An optical encoder needs one frame that holds its LED below a turning glass disc and its board above. Datum: the bracket's rear face, z rearward, angles from the LED.

- Bracket: register bore Ø48, 2.5 high; M2 threads at radius 21.3 (30°, 150°, 270°); hole Ø1.7, 2.5 deep, at radius 23, 210°.
- LED: Ø4.7 body, centred at radius 15; the rear of its Ø5.4 flange at z 5.3. Two leads rise at radius 20.3, 2.54 apart.
- Disc: Ø36, z 9.5 to 10.5. Its hub is Ø20 from z 8.
- Board: Ø48 × 1.6, underside at z 12.5, held by the same M2 screws. It must shift 0.35 each way, yet be roughly placed; its rim has slots at 0° and 210°, 2.2 wide, their round inner ends centred at radius 23.
- Bearing plate below: reaches radius 21.7, z 2.2.
- Earth screw head: Ø6 × 3.4, at radius 20, 90°.

Temperature: up to 95 °C. We build 60,000 a year.

LED, disc and detector must keep their distances when warm, so a single moulding carries both LED and board. PPS with 40 % glass stays stiff and true at 95 °C.

It is a ring 12.5 mm high and Ø47.8 at its foot, with a wall of about 2 mm. Three posts inside it take the M2 screws, which clamp board, holder and bracket in one stack. A 1.5 mm peg underneath enters the bracket's hole, so it fits one way round only.

A bridge 2.5 mm thick reaches in from the wall at 0° and holds the LED. It ends at radius 11.4 mm, outside the hub's flange, and at z 7.8, 1.7 mm below the disc. Two small holes guide the leads up past the disc's rim. The mould parts at the bridge's underside, and the walls draft away from there both ways. The peg underneath stands 0.25 mm out past the foot's bevelled edge; if it began at the foot's face, it would trap a sliver of the mould above it. So it runs 0.4 mm up into the foot, which fills that notch and still clears the register.

Two 1.5 mm pegs on top stand in the board's slots and place it loosely. A window 7 mm wide and 4 mm high clears the earth screw.

The part in FreeCAD (millimetres):

```python
"""Optics holder. Parted at the underside of the bridge that carries the LED."""

import FreeCAD as App
import Part
from FreeCAD import Vector
from math import acos, cos, degrees, radians, sin, tan

SHELL_DRAFT = 0.5
LEAD_IN = 0.4
FRONT_L = 17
SHELL_L = 40
REAR_T = 4.5
Z_SHELL = FRONT_L
Z_REAR = Z_SHELL + SHELL_L
Z_COVER = Z_REAR + REAR_T
REGISTER_BORE = 48
REGISTER_H = 2.5
HOLDER_D = REGISTER_BORE - 0.2
PEG_H = 2
EARTH_SPOT = (0, 20)
EARTH_ROOM = (7, 4)  # wide, high: in the optics holder's wall, for the screw's head
HOLDER_WALL, HOLDER_H = 2, 12.5
POST_R, POST_D, POST_HOLE, POST_ANGLES = 21.3, 4.8, 2.4, (30, 150, 270)
DOWEL_R = 23
DOWEL_D = 1.5
DOWEL_ANGLE = 210
BOARD_PEG_ANGLES = (0, 210)
OPTIC_R = 15
LED_D = 4.7
Z_LED = 66.3
BRIDGE_T, BRIDGE_W = 2.5, 8
LED_PITCH = 2.54
LED_PAD_R = 20.3
BOARD_T = 1.6
COVER_DRAFT = 1


def polar(r, angle):
    return r * cos(radians(angle)), r * sin(radians(angle))


POST_SPOTS = [polar(POST_R, a) for a in POST_ANGLES]
BRIDGE_Z = Z_LED + 0.5 - Z_COVER
BOARD_PEG_SPOTS = [polar(DOWEL_R, a) for a in BOARD_PEG_ANGLES]
LED_PAD_SPOTS = [(LED_PAD_R, side * LED_PITCH / 2) for side in (-1, 1)]


def holder_bore(z, growth):
    """The room inside the holder's wall, between its three screw posts: its outline at z, grown all round."""
    wall_r = REGISTER_BORE / 2 - HOLDER_WALL
    post_r = POST_D / 2
    fillet_r = 1
    # angle at the axis between a post and the centre of the fillet beside it
    corner_r = wall_r - fillet_r
    turn = degrees(acos((corner_r**2 + POST_R**2 - (post_r + fillet_r)**2) / (2 * corner_r * POST_R)))
    pitch = 360 / len(POST_ANGLES)

    def at(r, angle):
        return Vector(*polar(r, angle), z)

    edges = []
    for a in POST_ANGLES:
        post = at(POST_R, a)
        fillets = []
        for side in (-1, 1):
            angle = a + side * turn
            corner = at(corner_r, angle)
            outward = Vector(*polar(1, angle), 0)
            to_post = (post - corner).normalize()
            on_wall = at(wall_r + growth, angle)
            middle = corner + (outward + to_post).normalize() * (fillet_r + growth)
            on_post = post - to_post * (post_r - growth)
            fillets.append((on_wall, middle, on_post))
        before, after = fillets
        edges += [
            Part.Arc(*before).toShape(),
            Part.Arc(before[2], at(POST_R - post_r + growth, a), after[2]).toShape(),
            Part.Arc(after[2], after[1], after[0]).toShape(),
            Part.Arc(after[0], at(wall_r + growth, a + pitch / 2), at(wall_r + growth, a + pitch - turn)).toShape(),
        ]
    return Part.Wire(edges)


def earth_room(z, inset):
    """The outline of the room for the earth screw's head at z."""
    x, y = EARTH_ROOM[0] / 2 - inset, 3 * HOLDER_WALL / 2 - inset
    corners = [(-x, -y), (x, -y), (x, y), (-x, y), (-x, -y)]
    return Part.makePolygon([Vector(EARTH_SPOT[0] + u, r + v, z) for u, v in corners])


r = HOLDER_D / 2
section = [(0, 0), (r - LEAD_IN, 0), (r, LEAD_IN), (r, REGISTER_H), (r + 0.05, BRIDGE_Z), (r - 0.05, HOLDER_H), (0, HOLDER_H), (0, 0)]
holder = Part.Face(Part.makePolygon([Vector(x, 0, z) for x, z in section])).revolve(Vector(0, 0, 0), Vector(0, 0, 1), 360)
for height in (HOLDER_H - BRIDGE_Z, -BRIDGE_Z):
    growth = abs(height) * tan(radians(SHELL_DRAFT))
    holder = holder.cut(Part.makeLoft([holder_bore(BRIDGE_Z, 0), holder_bore(BRIDGE_Z + height, growth)], True, True))

x0, x1 = OPTIC_R + 1, r - 1
half_w = BRIDGE_W / 2 + 0.6
p1, p2 = Vector(x0, half_w, BRIDGE_Z), Vector(x0, -half_w, BRIDGE_Z)
p3, p4 = Vector(x1, -half_w, BRIDGE_Z), Vector(x1, half_w, BRIDGE_Z)
outline = Part.Wire([
    Part.Arc(p1, Vector(x0 - half_w, 0, BRIDGE_Z), p2).toShape(),
    Part.LineSegment(p2, p3).toShape(),
    Part.LineSegment(p3, p4).toShape(),
    Part.LineSegment(p4, p1).toShape(),
])
bridge = Part.Face(outline).extrude(Vector(0, 0, BRIDGE_T))
bridge = bridge.cut(Part.makeCylinder(LED_D / 2 + 0.05, BRIDGE_T, Vector(OPTIC_R, 0, BRIDGE_Z)))
for x, y in LED_PAD_SPOTS:
    bridge = bridge.cut(Part.makeCylinder(0.6, BRIDGE_T, Vector(x, y, BRIDGE_Z)))
holder = holder.fuse(bridge).removeSplitter()

for x, y in POST_SPOTS:
    holder = holder.cut(Part.makeCylinder(POST_HOLE / 2, HOLDER_H, Vector(x, y, 0)))
inset = EARTH_ROOM[1] * tan(radians(COVER_DRAFT))
holder = holder.cut(Part.makeLoft([earth_room(0, 0), earth_room(EARTH_ROOM[1], inset)], True, True))

# the peg underneath starts above the foot's bevel, so that no notch is left over it to hold the mould
pegs = [Part.makeCylinder(DOWEL_D / 2, PEG_H + LEAD_IN, Vector(*polar(DOWEL_R, DOWEL_ANGLE), -PEG_H))]
pegs += [Part.makeCylinder(DOWEL_D / 2, BOARD_T, Vector(x, y, HOLDER_H)) for x, y in BOARD_PEG_SPOTS]
holder = holder.multiFuse(pegs).removeSplitter()
peg_ends = [e for e in holder.Edges if any(abs(e.CenterOfMass.z - z) < 0.01 for z in (-PEG_H, HOLDER_H + BOARD_T))]
holder = holder.makeChamfer(0.3, peg_ends)

result = holder
Part.show(result)
```
